Please design the plate of a microscope calibration slide, with its marks; 20,000 a year. It lies flat on the stage, and a sprung finger pushes one short end with 3 N. Holders and racks want 25 × 75 mm, within 0.3 mm, and 0.9 to 1.2 mm thick. Measured from either short edge, clips may cover 7 mm.

Eyepiece users need known lengths in fields from 20 mm wide (10×) to 0.2 mm (1,000×), with ten divisions in the smallest, and both directions at once below 2 mm. Camera software needs a lone round mark in fields 0.1 to 1.2 mm high. The bare eye must find each place. Strong objectives focus only 0.2 mm ahead of their lens.

Light comes from below or above. Expect ethanol wipes, immersion oil, and a 3 N press on one end while the other is held.

Marks within 0.2 mm of the lens must lie on the top face, and a groove there would weaken the plate. So the marks are a chromium film, 0.1 µm thick, on chemically strengthened soda-lime glass. The glass is scribed from 1 mm float sheet, edge-ground and then strengthened. Bevels of 0.2 mm protect the edges and leave a 0.6 mm land for the finger.

One scale can't span the fields, so there are two: a ruler of 10 mm in 0.1 mm steps, and a cross of 1 mm each way in 0.01 mm steps. Lines of 10 and 3 µm keep the ticks separate. Dots of 0.15 and 0.07 mm share the camera fields; the larger doesn't fit the smallest.

Bold 0.12 mm lines lead to each target. All four sit on the long centreline, at least 8.35 mm from the ends, clear of the clips. The 3 N press gives about 60 MPa at 0.95 mm thickness. That is a third above the 45 MPa characteristic strength of annealed float glass, so a plate of that could break under it. Chemically strengthened soda-lime has 150 MPa, 2.5 times the stress, at the same size. It is treated after edge-grinding, so that the edges are strengthened too, and before the film goes on, which would shield the glass beneath it from the salt bath. The film is therefore laid and patterned on cut plates, not on the whole sheet. The plate still needs a breaking test.

The part in CadQuery (millimetres):

```python
"""Slide. The origin is the middle of the underside; the length runs along y, and the marked face is up, at z = THICK."""

import cadquery as cq

WIDTH, LENGTH, THICK = 25, 75, 1  # soda-lime glass, chemically strengthened after edge-grinding and before the film
BEVEL = 0.2  # 45 degrees, round both faces
RULER_Y, CROSS_Y, LARGE_DOT_Y, SMALL_DOT_Y = -22.9, -5.2, 9.3, 25.5
FILM = 0.0001  # thickness
BOLD_LINE = 0.12  # finder lines, which the bare eye sees; none enters a scale
RULER_LENGTH, RULER_PITCH = 10, 0.1
RULER_TICKS = {10: 0.9, 5: 0.7, 1: 0.5}  # length of every tenth, fifth and single tick
RULER_LINE = 0.01  # width of all its ticks and of its spine
BASELINE, CROSS_LINE = 12.5, 6.7
CROSS_LINE_BREAK = 0.35  # on one side only: face up and with the ruler at the left, it lies on the far side
CROSS_LENGTH, CROSS_PITCH, CROSS_CENTRE = 1, 0.01, 0.2
FINE_LINE = 0.003
FINE_TICKS = {10: 0.16, 5: 0.13, 1: 0.1}  # on the arms
CENTRE_TICKS = {5: 0.08, 1: 4 * CROSS_PITCH + FINE_LINE}  # where the scales meet they close a grid of 4 x 4
RING_RADIUS = 1.9
DOTS = {LARGE_DOT_Y: 0.15, SMALL_DOT_Y: 0.07}  # diameters
DASH_FROM, DASH_TO = 1.8, 3.6

CUTTER = THICK  # height of the pattern's solids, which stand on z = 0
STANDING = (True, True, False)


def graduation(length, pitch, ticks, width):
    """A spine along y, centred on the origin, with ticks across it; all lines have one width."""
    row = cq.Workplane("XY").box(width, length, CUTTER, centered=STANDING)
    for every, tick in ticks.items():
        row = row.union(
            cq.Workplane("XY")
            .rarray(1, every * pitch, 1, round(length / pitch) // every + 1)
            .box(tick, width, CUTTER, centered=STANDING)
        )
    return row


def finder_lines(start, end, angles):
    """Bold lines that point at the origin."""
    middle = cq.Location(((start + end) / 2, 0, 0))
    return (
        cq.Workplane("XY")
        .pushPoints([cq.Location((0, 0, 0), (0, 0, 1), angle) * middle for angle in angles])
        .box(end - start, BOLD_LINE, CUTTER, centered=STANDING)
    )


def ruler():
    tick_end = RULER_TICKS[10] / 2
    return (
        graduation(RULER_LENGTH, RULER_PITCH, RULER_TICKS, RULER_LINE)
        .union(finder_lines(RULER_LENGTH / 2, BASELINE / 2, [90, 270]))
        .union(finder_lines(tick_end, CROSS_LINE / 2, [0]))
        .union(finder_lines(tick_end + CROSS_LINE_BREAK, CROSS_LINE / 2, [180]))
    )


def ringed_cross():
    arm = graduation((CROSS_LENGTH - CROSS_CENTRE) / 2, CROSS_PITCH, FINE_TICKS, FINE_LINE)
    arm = arm.translate((0, (CROSS_LENGTH + CROSS_CENTRE) / 4, 0))
    centre = graduation(CROSS_CENTRE, CROSS_PITCH, CENTRE_TICKS, FINE_LINE)
    target = centre.union(centre.rotate((0, 0, 0), (0, 0, 1), 90))
    for angle in (0, 90, 180, 270):
        target = target.union(arm.rotate((0, 0, 0), (0, 0, 1), angle))
    ring = (
        cq.Workplane("XY")
        .circle(RING_RADIUS + BOLD_LINE / 2)
        .circle(RING_RADIUS - BOLD_LINE / 2)
        .extrude(CUTTER)
    )
    return target.union(ring)


def dot(diameter):
    return (
        cq.Workplane("XY")
        .circle(diameter / 2)
        .extrude(CUTTER)
        .union(finder_lines(DASH_FROM, DASH_TO, [0, 90, 180, 270]))
    )


slide = (
    cq.Workplane("XY")
    .box(WIDTH, LENGTH, THICK, centered=STANDING)
    .faces("|Z")
    .edges()
    .chamfer(BEVEL)
)

# The four targets: a film on unbroken glass, drawn as a cut of the film's thickness, though no glass is removed
targets = {RULER_Y: ruler(), CROSS_Y: ringed_cross(), **{y: dot(diameter) for y, diameter in DOTS.items()}}
for y, target in targets.items():
    slide = slide.cut(target.translate((0, y, THICK - FILM)))

result = slide
```
